- Base for a sensor and computer box of about 16 kg on a loader's roof. The box is a thin plastic case, and its floor must not carry the load alone.
- Datum: the centre of four rubber mounts on the roof, 40 mm across and 20 mm high. Their M8 studs point up at 112 mm left and right and 64 mm fore and aft.
- The case's floor is about 303 x 270 mm, centred 7 mm ahead of the datum. Steel sleeves on the studs clamp through it.
- A fan sits on the floor, also 7 mm ahead, and draws air from below: 115 mm opening, M4 screws on a 105 mm square.
- Cables rise from the roof 93 mm behind the datum, in a boot for a 40 mm hole.
- Rain, sun, constant vibration.
- Ten a year.

What the plastic needs is a stiff, flat bed between it and the rubber mounts. I use 5 mm aluminium 5052: it needs no paint in the rain and weighs little up on the roof. It is laser-cut flat, with no bends.

At 340 x 300 mm the plate reaches past the case's floor at the front and sides and ends level with it at the rear, so no edge of the plastic hangs free. The 30 mm corners leave nothing sharp above the roof.

The four 9 mm stud holes lie under the steel sleeves, so the weight goes from sleeve to plate to mount. The 115 mm opening matches the fan, and its four screws pass through plate and floor together. The 40 mm cable hole keeps 22 mm of metal to the fan's opening and 15 mm to the rear edge.

CAD program (CadQuery, mm):

```python
"""Pod plate.

x points to the loader's left, y to its rear, z up from the tops of the rubber mounts. The centre of the four mounts, the brief's datum, is at x 0, y -308.
"""

import cadquery as cq

CLEAR = {3: 3.4, 4: 4.5, 5: 5.5, 6: 6.6, 8: 9, 10: 11, 12: 13.5, 16: 17.5}
CABLE_HOLE = 40
POD_BUFFERS, POD_PORT = [(x, y) for x in (-112, 112) for y in (-372, -244)], (0, -215)
POD_PLATE_T = 5
FAN_AT = (0, -315)
FAN_SCREWS = 52.5
FAN_BORE = 115


def grid(u, v, centre=(0, 0)):
    return [(centre[0] + a * u, centre[1] + b * v) for a in (1, -1) for b in (1, -1)]


def holes(diameter, *points):
    return cq.Workplane("XY").pushPoints(points).circle(diameter / 2).extrude(POD_PLATE_T)


plate = (
    cq.Workplane("XY")
    .center(0, -330)
    .rect(340, 300)
    .extrude(POD_PLATE_T)
    .edges("|Z")
    .fillet(30)
    .cut(holes(CLEAR[8], *POD_BUFFERS))
    .cut(holes(CABLE_HOLE, POD_PORT))
    .cut(holes(FAN_BORE, FAN_AT))
    .cut(holes(CLEAR[4], *grid(FAN_SCREWS, FAN_SCREWS, FAN_AT)))
)

result = plate
```
